- Carries one satellite antenna above the roof of a field robot.
- Datum: the top of a foot ring, 44 across, on which the part stands.
- From below: an M8 screw on the axis, standing 13 out of the ring.
- Above: an antenna of 0.35 kg with a flat seat 34 across and a 5/8-11 UNC threaded socket, 20 deep.
- The antenna's cable socket points down, 38 off the axis, its mouth 4 above the seat. The cable runs straight down to a gland whose top is 14 above the datum. Plug and cable need at least 60 between the two.
- Jolts of 5 g sideways, rain, sun.
- 20 a year.

The antenna's thread and the screw below settle both ends; length and diameter are free. The load is small: 0.35 kg at 5 g is 17 N, which gives under 3 MPa at the thinnest neck.

It is turned from 20 mm 6061-T6 bar. The 20 mm body leaves a shoulder round the 15.9 mm stud for the antenna to tighten against. A body of 80 mm leaves 70 mm between gland and cable socket.

The stud is 18 mm long, so it can't bottom in the 20 mm socket. Its first 4 mm are relieved to 12.5 mm, below the thread's root, which lets the thread run out and the antenna sit flat. A 1.5 mm chamfer starts the thread.

The lower end has an M8 thread 20 mm deep, room enough for the screw's 13 mm.

The model, in CadQuery:

```python
"""Antenna stalk."""

import math
import cadquery as cq

STALK_D = 20
STALK_H = 80
STUD_D = 15.875
STUD_L = 18
STUD_RELIEF = (12.5, 4)
CHAMFER = 0.5
PITCH = {3: 0.5, 4: 0.7, 5: 0.8, 6: 1, 8: 1.25, 10: 1.5}


def drilled_depth(d, depth):
    return depth + 3 * PITCH[d]


def tapped(d, depth, z, way):
    """A blind thread on the axis, from z toward way (1 or -1), with its core hole and the drill's point."""
    core, deep = (d - PITCH[d]) / 2, drilled_depth(d, depth)
    tip = deep + core * math.tan(math.radians(20))
    profile = [(r, z + way * h) for r, h in ((0, 0), (d / 2, 0), (d / 2, depth), (core, depth), (core, deep), (0, tip))]
    return cq.Workplane("XZ").polyline(profile).close().revolve(360, (0, 0, 0), (0, 1, 0))


STALK_THREAD = 20


def make_antenna_stalk():
    return (
        cq.Workplane("XY")
        .circle(STALK_D / 2)
        .extrude(STALK_H)
        .edges("%CIRCLE")
        .chamfer(CHAMFER)
        .faces(">Z")
        .workplane()
        .circle(STUD_RELIEF[0] / 2)
        .extrude(STUD_RELIEF[1])
        .faces(">Z")
        .workplane()
        .circle(STUD_D / 2)
        .extrude(STUD_L - STUD_RELIEF[1])
        .faces(">Z")
        .edges()
        .chamfer(1.5)
        .cut(tapped(8, STALK_THREAD, 0, 1))
    )


result = make_antenna_stalk()
```
